In the last stage of a turbomolecular pump, gas at about 4 mbar comes in under the edge of a smooth spinning drum and must be carried up inside it by a fixed part, then let fall to two outlet holes near the centre. Heights count from the floor the part stands on: the drum, of 85 mm bore, spans 2 to 37 mm, turns clockwise seen from above at 60,000 rpm and widens slightly with speed, and the rotor's ceiling is at 42 mm. The 6061 aluminium base rises in the middle, 75 mm in diameter up to 8 mm, 74.1 mm from there to 13 mm, and then a 54 mm tower, with the 7 mm outlet holes opening at 13 mm height and 32 mm radius. We build 1,500 pumps a year, and the part gets warm in use.

The drum's wall passes at π x 0.085 x 1,000 = 267 m/s and drags gas round with it. Twenty-four helical grooves turn that motion into lift. They are left-handed, because the drum turns clockwise from above; right-handed ones would drive the gas back down.

The grooves are 2 mm deep and 3 mm high along the axis, with 1 mm lands between. The lands stand at 84.5 mm diameter, 0.25 mm from the drum at rest. That is enough, since the gap only opens with speed.

The lowest 3 mm is cut back to 78 mm, below the groove floors at 80.5 mm. Gas can enter every groove there, and the threading tool can run out.

It is turned from 6061-T6 tube and the grooves are chased. The 74 mm bore is shrunk 0.1 mm onto the base's 74.1 mm seat, and as both are the same alloy the grip stays when warm. Above the seat, the bore leaves 10 mm round the tower for gas to fall to the outlets.

CAD program (FreeCAD, mm):

```python
"""Inner drag stator."""

import FreeCAD as App
import Part
from FreeCAD import Vector

BREAK = 0.3
STEP_D = 74
DRUM_BORE = 85
INNER_GAP = 0.25
STARTS = 24
DRAG_LEAD = 96
GROOVE_W = 3
INNER_GROOVE = 2
INNER_DRAG_H = 36.5
INNER_FOOT_D = 78
INNER_FOOT_H = 3
TROUGH_BORE = 75
TROUGH_DEPTH = 8
TROUGH_PLAY = 0.5
INNER_DRAG_D = DRUM_BORE - 2 * INNER_GAP
INNER_DRAG = (
    [(INNER_FOOT_D, 0), (INNER_FOOT_D, INNER_FOOT_H), (INNER_DRAG_D, INNER_FOOT_H), (INNER_DRAG_D, INNER_DRAG_H)],
    [(TROUGH_BORE + TROUGH_PLAY, 0), (TROUGH_BORE + TROUGH_PLAY, TROUGH_DEPTH + TROUGH_PLAY),
     (STEP_D + 2 * BREAK, TROUGH_DEPTH + TROUGH_PLAY), (STEP_D, TROUGH_DEPTH + TROUGH_PLAY + BREAK),
     (STEP_D, INNER_DRAG_H)])


def half_section(outside, inside):
    corners = [Vector(d / 2, 0, z) for d, z in outside + inside[::-1]]
    return Part.Face(Part.makePolygon(corners + corners[:1]))


def drag_groove(d, depth, height, lefthand):
    """One helical channel, as deep on both sides of diameter d."""
    helix = Part.makeHelix(DRAG_LEAD, height + 2 * GROOVE_W, d / 2, 0, lefthand)
    helix.translate(Vector(0, 0, -GROOVE_W))
    x0, x1 = d / 2 - depth, d / 2 + depth
    z0, z1 = -1.5 * GROOVE_W, -0.5 * GROOVE_W
    profile = Part.makePolygon([Vector(x0, 0, z0), Vector(x1, 0, z0), Vector(x1, 0, z1),
                                Vector(x0, 0, z1), Vector(x0, 0, z0)])
    return Part.Wire(helix.Edges).makePipeShell([profile], True, True)


stator = half_section(*INNER_DRAG).revolve(Vector(0, 0, 0), Vector(0, 0, 1), 360)
groove = drag_groove(INNER_DRAG_D, INNER_GROOVE, INNER_DRAG_H, True)
grooves = [groove.rotated(Vector(0, 0, 0), Vector(0, 0, 1), i * 360 / STARTS) for i in range(STARTS)]

result = stator.cut(grooves).removeSplitter()
Part.show(result)
```
